This shaft carries a servomotor's rotor at 3,000 rpm and 15 Nm peak, with 600 N of belt pull 20 mm in front of the mounting face, z = 0. Ahead of that face it is 19 k6 and 40 mm long, plain, with an M6 centre thread; behind it come a 20 mm bore bearing from z = 10 to 24, kept by a circlip in front, a 3 mm disc with a 21 mm bore ending at z = 36, then 80 mm of sheets with a 20.12 mm bore and a 4.9 mm driving tongue, and a second 3 mm disc with a 20 mm bore. A 15 mm bore bearing starts at z = 131.5, and a resolver rotor, 9.52 mm in the bore and 16 long, at z = 145.5 with an M8 x 0.75 nut, 4 high, behind it; 600 a year.

Everything seated on the shaft behind the front bearing goes on from the rear, so the diameters only fall that way: a 25 mm collar, then 21.06, 20.06, 19, 15.01 and 9.5 mm, and the M8 thread. The first disc slips over the 20.06 seat and grips only on its own 3 mm step, 0.06 tight; the second grips the end of the long seat by the same amount.

The collar's front face stops the fixed bearing, and its rear face stops the disc and the sheets. A keyway 5 mm wide and 2 deep, open to the rear, takes the sheets' tongue.

Bending peaks in the middle of the front bearing, at 600 N x 37 mm / 785 mm³ = 28 MPa. The circlip groove, 19 mm across and a sharper notch, sees 27 MPa, with 11 MPa of shear at 15 Nm. Plain C45 is ample.

The bar is centred and turned from both ends, and the keyway is milled. The seats are ground between those centres, so bearings, core and resolver run true to each other.

CAD program (FreeCAD, mm):

```python
"""Shaft."""

import math
import FreeCAD as App
import Part
from FreeCAD import Vector

FRONT_SHIELD_L = 23
RING_L = 13
STACK_L = 80
STACK_AT = FRONT_SHIELD_L + RING_L
STACK_END = STACK_AT + STACK_L
REAR_SHIELD_AT = STACK_END + RING_L
LEAD = 0.5  # lead-in chamfers
RIM_SEAT_DEPTH = 2.5
FRONT_BEARING = (20, 47, 14, 28.6, 7.94)  # 6204: bore, outside, width, inner ring's land, ball
FRONT_BEARING_AT = 10
FRONT_BEARING_END = FRONT_BEARING_AT + FRONT_BEARING[2]
SHAFT_GROOVE_D = 19
SHAFT_GROOVE_W = 1.3
REAR_BEARING = (15, 35, 11, 21.4, 5.95)  # 6202
RESOLVER_FLOOR = 16.5
TAPPED = {2.5: (2.05, 5.7, 6.4), 3: (2.5, 6.4, 7.3), 4: (3.3, 8.3, 9.5), 6: (5, 16, 20)}
DRILL_POINT = 118
KEYWAY_W = 5
KEYWAY_DEPTH = 2
DISC_T = 3
FRONT_DISC_BORE = 21
REAR_DISC_BORE = 20
DISC_GRIP = 0.06  # the discs keep their grip when hot
SHAFT_END_D, SHAFT_END_L = 19, 40  # DIN 748, k6
CENTRE_THREAD, CENTRE_D = 6, 8  # DIN 332
K5 = 0.01  # the shaft end and the bearing seats stand this much over size
COLLAR_D, DISC_SEAT_D, CORE_SEAT_D, NECK_D = 25, FRONT_DISC_BORE + DISC_GRIP, REAR_DISC_BORE + DISC_GRIP, 19
COLLAR_END = STACK_AT - DISC_T
CORE_SEAT_END = STACK_END + DISC_T + 1
REAR_BEARING_AT = REAR_SHIELD_AT + RIM_SEAT_DEPTH
NUT_D = 8
NUT_H = 4
NUT_RELIEF_D = 6.8
NUT_RELIEF_W = 1.6
TAIL_CENTRE_D = 3
RESOLVER_L = 16
RESOLVER_SHAFT_D = 9.5
RESOLVER_AT = REAR_SHIELD_AT + RESOLVER_FLOOR
RESOLVER_END = RESOLVER_AT + RESOLVER_L
SHAFT_TAIL = RESOLVER_END + NUT_H + 0.5


def half_section(points):
    """The face to revolve about Z, from (diameter, z) points."""
    corners = [Vector(d / 2, 0, z) for d, z in points]
    return Part.Face(Part.makePolygon(corners + corners[:1]))


def tapped_hole(d, base, direction):
    """The room of a drilled and tapped hole that goes from base along direction."""
    tap_drill, depth, drilled = TAPPED[d]
    point = tap_drill / 2 / math.tan(math.radians(DRILL_POINT / 2))
    thread = Part.makeCylinder(d / 2, depth, base, direction)
    core = Part.makeCylinder(tap_drill / 2, drilled, base, direction)
    tip = Part.makeCone(tap_drill / 2, 0, point, base + direction * drilled, direction)
    return thread.multiFuse([core, tip]).removeSplitter()


END_SEAT_D, FRONT_SEAT_D, REAR_JOURNAL_D = SHAFT_END_D + K5, FRONT_BEARING[0] + K5, REAR_BEARING[0] + K5
SHAFT_FRONT = [(END_SEAT_D - 2 * LEAD, -SHAFT_END_L), (END_SEAT_D, LEAD - SHAFT_END_L), (END_SEAT_D, 0), (FRONT_SEAT_D - 0.6, 0), (FRONT_SEAT_D, 0.3), (FRONT_SEAT_D, FRONT_BEARING_END),
               (COLLAR_D - 2 * LEAD, FRONT_BEARING_END), (COLLAR_D, FRONT_BEARING_END + LEAD), (COLLAR_D, COLLAR_END)]
SHAFT_REAR = [(NUT_D - 2 * LEAD, SHAFT_TAIL), (NUT_D, SHAFT_TAIL - LEAD), (NUT_D, RESOLVER_END - NUT_RELIEF_W), (RESOLVER_SHAFT_D - 0.6, RESOLVER_END - NUT_RELIEF_W), (RESOLVER_SHAFT_D, RESOLVER_END - NUT_RELIEF_W - 0.3), (RESOLVER_SHAFT_D, RESOLVER_AT),
              (REAR_JOURNAL_D - 2 * LEAD, RESOLVER_AT), (REAR_JOURNAL_D, RESOLVER_AT - LEAD), (REAR_JOURNAL_D, REAR_BEARING_AT), (NECK_D, REAR_BEARING_AT), (NECK_D, CORE_SEAT_END + 1), (CORE_SEAT_D, CORE_SEAT_END),
              (CORE_SEAT_D, STACK_AT), (DISC_SEAT_D - 0.6, STACK_AT), (DISC_SEAT_D, STACK_AT - LEAD), (DISC_SEAT_D, COLLAR_END), (COLLAR_D, COLLAR_END)]


def band(inner_d, outer_d, z, width):
    """The room of a groove."""
    base = Vector(0, 0, z)
    return Part.makeCylinder(outer_d / 2, width, base).cut(Part.makeCylinder(inner_d / 2, width, base))


UP, DOWN = Vector(0, 0, 1), Vector(0, 0, -1)
centre_depth = CENTRE_D / 2 / math.tan(math.radians(30))
front, tail = Vector(0, 0, -SHAFT_END_L), Vector(0, 0, SHAFT_TAIL)

section = half_section([(0, -SHAFT_END_L), *SHAFT_FRONT, *SHAFT_REAR[-2::-1], (0, SHAFT_TAIL)])
shaft = section.revolve(Vector(0, 0, 0), UP, 360)
shaft = shaft.cut(band(SHAFT_GROOVE_D, COLLAR_D, FRONT_BEARING_AT - SHAFT_GROOVE_W, SHAFT_GROOVE_W))
shaft = shaft.cut(band(NUT_RELIEF_D, COLLAR_D, RESOLVER_END - NUT_RELIEF_W, NUT_RELIEF_W))
shaft = shaft.cut(tapped_hole(CENTRE_THREAD, front, UP))
shaft = shaft.cut(Part.makeCone(CENTRE_D / 2, 0, centre_depth, front, UP))
shaft = shaft.cut(Part.makeCone(TAIL_CENTRE_D / 2, 0, centre_depth * TAIL_CENTRE_D / CENTRE_D, tail, DOWN))

# keyway for the laminations' tongue, open to the rear
x, r = CORE_SEAT_D / 2 - KEYWAY_DEPTH, KEYWAY_W / 2
a, b = Vector(x, -r, STACK_AT), Vector(x, r, STACK_AT)
c, d = Vector(x, r, REAR_BEARING_AT), Vector(x, -r, REAR_BEARING_AT)
slot = Part.Wire([
    Part.Arc(a, Vector(x, 0, STACK_AT - r), b).toShape(),
    Part.LineSegment(b, c).toShape(),
    Part.Arc(c, Vector(x, 0, REAR_BEARING_AT + r), d).toShape(),
    Part.LineSegment(d, a).toShape(),
])
shaft = shaft.cut(Part.Face(slot).extrude(Vector(2 * KEYWAY_DEPTH, 0, 0)))

result = shaft.removeSplitter()
Part.show(result)
```
